In a field rover's battery, M8 set screws push a plywood liner and its foam pads against the cells. This part sits between a pair of screws and a liner.

- Screw pairs are 178 mm apart in two places and 182 mm apart in two others. One part should serve all four.
- The liner measures 174 × 208 mm. At the 178 mm pairs the screws' centres lie beyond its 174 mm width.
- The pad behind the liner spreads the force over 170 mm between the screws.
- Room: 200 mm between frame posts. The screws' threaded tabs stand 12 mm from the liner, which may sit 3 mm nearer or further.
- Worst load, at the 178 mm pairs: six cells of 5.5 kg in a 2 g jolt, shared by two parts, 324 N each.
- Damp air. 40 a year.

The screws cannot press on the plywood itself: their tips would dig in, and some would catch only the liner's edge. A steel strip bridges them.

It works as a beam on two screw tips, loaded over the middle 170 mm. At the 178 mm pitch, 162 N × 46.5 mm gives 7.5 N m. A section of 20 × 5 mm has 83 mm³, so the stress is 90 MPa, well inside S235. At 3 mm thickness it would be 251 MPa and the strip would stay bent.

With 5 mm taken by the strip, 7 mm of screw travel remains, or 4 mm with the liner at its nearest. The length of 196 mm reaches 7 mm past the wider screw pair and leaves 2 mm at each post.

It is a plain laser-cut rectangle without holes, so it cannot be fitted the wrong way round. It is tumbled and zinc-plated.

CAD program (FreeCAD, mm):

```python
"""Clamp strip. Takes the tips of two set screws, and spreads their push over a liner."""

import FreeCAD as App
import Part
from FreeCAD import Vector

CLAMP_STRIP = (196, 20, 5)

length, width, thickness = CLAMP_STRIP
radius = 2

strip = Part.makeBox(length, width, thickness, Vector(-length / 2, -width / 2, 0))
corners = [e for e in strip.Edges if abs(e.CenterOfMass.z - thickness / 2) < 1e-6
           and e.BoundBox.ZLength > thickness / 2]

result = strip.makeFillet(radius, corners)
Part.show(result)
```
